Between the two side walls of a welding positioner, 1,068 mm apart, a 12 mm deck carries the tilt drive, its top 300 mm above the floor. This part closes the space under the deck's rear edge and helps keep the walls parallel when an off-centre load puts 20 kN on one and 10 kN on the other. The walls begin 15 mm above the floor and end 1,200 mm behind the tilt axis. A removable sheet cover hangs down behind it to 225 mm above the floor and is held by four M6 screws at a height of 255 mm, 150 and 450 mm either side of the middle. Sixty a year, painted after welding.

Racking is resisted best by a deep plate welded along both ends, so I make this a plain web across the full 1,068 mm, 300 mm high and 8 mm thick. A shallow angle under the deck would hold the edge but do little for the walls.

It starts level with the walls at 15 mm and ends at 315 mm. The deck butts against its front face, and the 15 mm that stands above leaves room for a fillet weld on top and makes a kerb that keeps dropped tools on the deck.

The cover's four threads are tapped straight into the plate; 8 mm gives an M6 screw 1.3 diameters, so no weld nuts are needed. S235 is laser-cut with the tapping holes in the same program.

CAD program (CadQuery, mm):

```python
"""Rear web, lying on its front face: x runs across the machine, y up from mid-height, which is 165 above the floor, and z to the rear."""

import cadquery as cq

FOOT_T = 15
PLATE_T = 10
TUBE_W = 80
WALL_Y = 584
WALL_IN = WALL_Y - TUBE_W / 2 - PLATE_T
DECK_Z = 300
WEB_T = 8
KERB = 15
COVER_SCREW_YS, COVER_SCREW_Z = (-450, -150, 150, 450), 255

REAR_WEB_H = DECK_Z + KERB - FOOT_T
WEB_TAPS = [(y, COVER_SCREW_Z - FOOT_T - REAR_WEB_H / 2) for y in COVER_SCREW_YS]

web = (
    cq.Workplane("XY")
    .rect(2 * WALL_IN, REAR_WEB_H)
    .extrude(WEB_T)
    .faces(">Z")
    .workplane(origin=(0, 0, WEB_T))
    .pushPoints(WEB_TAPS)
    .hole(6)
)

result = web
```
